- Two copies of this part close round a drone's nose camera and let it tilt by hand from 6° up to 90° down. 100,000 a year.
- Datum: the tilt axis is y; x points along the lens; z is up.
- Camera: a body 8 x 8 mm from x -2 to 2.5, then a barrel 7 mm across to x 9.15 and a nose 5.8 mm across to x 9.7, from which the lens stands out to x 10. A flat cable 5 mm wide leaves at the back.
- The craft has bearing bores 4.2 mm across, from y ±10.4 to ±11.6.
- An O-ring, 4 mm inside and 1 mm thick, goes on each side. Squeezed to 0.8 mm against the faces at y ±10.4, it holds the angle.
- Looking straight down, the head must stop against an edge 4.9 mm behind the axis and 6.9 to 8.2 mm below it.
- Room: 7.7 mm above the axis and 8.5 mm behind it. At the front, from x 6.9 to 8, a rim comes down to 6.4 mm above the axis.

The head must close round the camera and turn on its own journals. I split it through the tilt axis and make both halves from one ABS moulding, turned over. Each has a 1.6 mm peg at one end and a 1.54 mm hole at the other, so two copies press together.

The barrel is 14.6 mm across with 1 mm walls, which fits the 7.7 mm above the axis. Journals 4 mm across run out to y ±11.5. A shoulder at y ±9.6 leaves the 0.8 mm that squeezes the O-rings.

Ribs locate the camera's sides and back, and a lip in front keeps its barrel in. The back ribs end at y ±4.8. Run on to the end walls, they would pass the bosses of peg and hole with a gap of only 0.35 mm, and 0.2 mm at the bottom, 5.8 mm down. The mould's steel there would be a blade that soon breaks. Ended short, they leave 0.9 mm of steel, and they still stand behind the camera's edges. The hood is 11 mm across at its tip, with a 9.8 mm neck behind. The neck's radius is 4.9 mm, so it meets the stop edge exactly when the lens points straight down. Upward, the hood meets the rim at 6.2°. A slot at the back, 5.5 mm wide at the split and 5.3 mm at its end, passes the cable.

The part in CadQuery (millimetres):

```python
"""Camera shell. The lower half of the head, about its tilt axis; the upper half is the same piece."""

import math
import cadquery as cq

WALL, DRAFT = 1, 1
BORE_DRAFT = 0.6
PEG_PRESS = 0.06
HEAD_R, HEAD_HALF, HOOD_D, HOOD_TIP = 7.3, 9.5, 11, 10.6
TRUNNION_D, PEG_Y, PEG_D = 4, 6.8, 1.6
RING_SEAT = 9.6
SENSOR, BARREL_D = 8, 7
COVER_HALF = 11.5


def tan(degrees):
    return math.tan(math.radians(degrees))


def block(x0, x1, y0, y1, z0, z1, draft=0):
    """A rectangular block, full size at z0 and leaning in by its draft toward z1."""
    length, width, lean = x1 - x0, y1 - y0, abs(z1 - z0) * tan(draft)
    return (
        cq.Workplane("XY", origin=((x0 + x1) / 2, (y0 + y1) / 2, z0))
        .rect(length, width)
        .workplane(offset=z1 - z0)
        .rect(length - 2 * lean, width - 2 * lean)
        .loft(ruled=True)
    )


def camera_form(inset=0):
    """The head's barrel about y."""
    half, r = HEAD_HALF - inset, HEAD_R - inset
    return (
        cq.Workplane("XY")
        .polyline([(0, -half), (r, 0.3 - half), (r, half - 0.3), (0, half)])
        .close()
        .revolve(360, (0, 0, 0), (0, 1, 0))
        .edges("%CIRCLE")
        .fillet(3.5 - inset)
    )


hood, bore = HOOD_D / 2, BARREL_D / 2 + 0.05

trunnions = (
    cq.Workplane("XZ", origin=(0, COVER_HALF, 0))
    .circle(TRUNNION_D / 2)
    .extrude(2 * COVER_HALF)
    .edges("%CIRCLE")
    .chamfer(0.3)
)
ring_seat = (
    cq.Workplane("XY")
    .polyline([(0, RING_SEAT + 0.03), (3.2, RING_SEAT - 0.01), (3.4, RING_SEAT - 0.8), (0, RING_SEAT - 0.8)])
    .close()
    .revolve(360, (0, 0, 0), (0, 1, 0))
)
lens_hood = (
    cq.Workplane("XY")
    .polyline([
        (3, 0), (3, hood - 0.6), (HOOD_TIP - 2.2, hood - 0.6),
        (HOOD_TIP - 2, hood), (HOOD_TIP - 0.1, hood), (HOOD_TIP + 0.1, 0),
    ])
    .close()
    .revolve(360, (0, 0, 0), (1, 0, 0))
    .edges("%CIRCLE")
    .edges(">X")
    .fillet(0.5)
)
lens_bore = (
    cq.Workplane("XY")
    .polyline([
        (2, 0), (2, bore), (HOOD_TIP - 1.4, bore), (HOOD_TIP - 1.3, bore - 0.5),
        (HOOD_TIP - 0.7, bore - 0.5), (HOOD_TIP + 0.2, hood - 1.2), (HOOD_TIP + 0.2, 0),
    ])
    .close()
    .revolve(360, (0, 0, 0), (1, 0, 0))
)
shell = (
    camera_form()
    .union(trunnions)
    .union(ring_seat)
    .union(ring_seat.mirror("XZ"))
    .union(lens_hood)
    .cut(camera_form(WALL))
    .cut(lens_bore)
)

boss = (
    cq.Workplane("XZ", origin=(0, PEG_Y, 0))
    .polyline([(0, 0), (1.8, 0), (1.8 + HEAD_R * tan(DRAFT), -HEAD_R), (0, -HEAD_R)])
    .close()
    .revolve(360, (0, 0, 0), (0, 1, 0))
)
inner = camera_form(WALL / 2)
ribs = [
    boss,
    block(-0.5, 0.5, SENSOR / 2 + 0.15, PEG_Y, 0, -HEAD_R, -BORE_DRAFT),
    block(-3.1, -2.15, 2.9, 4.8, 0, -HEAD_R, -BORE_DRAFT),
]  # the back ribs end short of the bosses, for the mould's steel
for rib in ribs:
    rib = rib.intersect(inner)
    shell = shell.union(rib).union(rib.mirror("XZ"))

# the lower half only
shell = shell.cut(cq.Workplane("XY").box(40, 40, 20, centered=(True, True, False)))
shell = shell.cut(block(-HEAD_R - 1, -4, -2.8, 2.8, 1, -3.6, 2))  # way for the flat cable

peg = (
    cq.Workplane("XZ", origin=(0, PEG_Y, 0))
    .polyline([(0, -0.2), (PEG_D / 2, -0.2), (PEG_D / 2, 2.2), (PEG_D / 2 - 0.25, 2.5), (0, 2.5)])
    .close()
    .revolve(360, (0, 0, 0), (0, 1, 0))
)
peg_hole = cq.Workplane("XY", origin=(0, -PEG_Y, -3)).circle((PEG_D - PEG_PRESS) / 2).extrude(4)

result = shell.union(peg).cut(peg_hole)
```
